Behind a boat's transom is a low platform where a technician climbs aboard. Four equal beams carry it, 48 a year. Please design the beam.

Measure from the transom's outer face. The beam starts there, and ends at a cross tube whose near face is 1,065 mm aft. That tube is 80 high and its top is level with the beam's. The platform's 4 mm plate lies on both. All of these are aluminium.

Under each beam, on its centreline, stands an upright knee of 6 mm plate, welded to the transom and reaching 800 aft.

Take 1,000 N on a single beam at its aft end, with no help from its neighbours. Waves wash over and under it all the time.

A closed tube suits this beam: it is stiff for its weight, and once its ends are welded shut no salt water stands inside. I use 40 by 80 box tube with a 3 wall in 6063-T6, standing upright. The 80 matches the cross tube, so the platform plate lies flat on both.

The knee carries the first 800, so the beam is free only over the last 265. There 1,000 N gives 265 N m. On a section modulus of 14.0 cm³ that is 19 MPa, and the end sinks about 0.2 mm relative to the knee. Without the knee the transom weld would see 76 MPa, too much for welded 6063.

The 40 width gives the 6 mm knee a flat to be welded to, with room for a fillet on each side.

Both ends are cut square at 1,065. There are no holes, so all four beams are the same.

CAD program (build123d, mm):

```python
"""Platform beam."""

import math
from build123d import *

TRANSOM_X, HALF_BEAM = 6150, 1245
TUBE_W, TUBE_H, TUBE_WALL = 40, 80, 3  # the beam's width, height and wall
PLATFORM = [(TRANSOM_X, HALF_BEAM), (6957, 1178), (7255, 937), (7255, -937), (6957, -1178)]
STERN_X = PLATFORM[2][0]
SUB = Mode.SUBTRACT


def polar(radius, angle, centre=(0, 0)):
    return centre[0] + radius * math.cos(math.radians(angle)), centre[1] + radius * math.sin(math.radians(angle))


def tube_section(width, depth, wall, radius=0):
    with BuildSketch() as profile:
        if radius:
            RectangleRounded(width, depth, radius)
            RectangleRounded(width - 2 * wall, depth - 2 * wall, radius - wall, mode=SUB)
        else:
            Rectangle(width, depth)
            Rectangle(width - 2 * wall, depth - 2 * wall, mode=SUB)
    return profile.sketch


TUBE = (TUBE_W, TUBE_H, TUBE_WALL)
PLATFORM_BEAM = STERN_X - TUBE_W - TRANSOM_X
profile = tube_section(*TUBE)
length = PLATFORM_BEAM
start = 0
end = 0

with BuildPart() as bar:
    with BuildSketch(Plane.YZ.offset(-50)):
        add(profile)
    extrude(amount=length + 100)
    split(bisect_by=Plane((0, 0, 0), z_dir=(*polar(1, -start), 0)))
    split(bisect_by=Plane((length, 0, 0), z_dir=(*polar(-1, -end), 0)))

result = bar.part
```
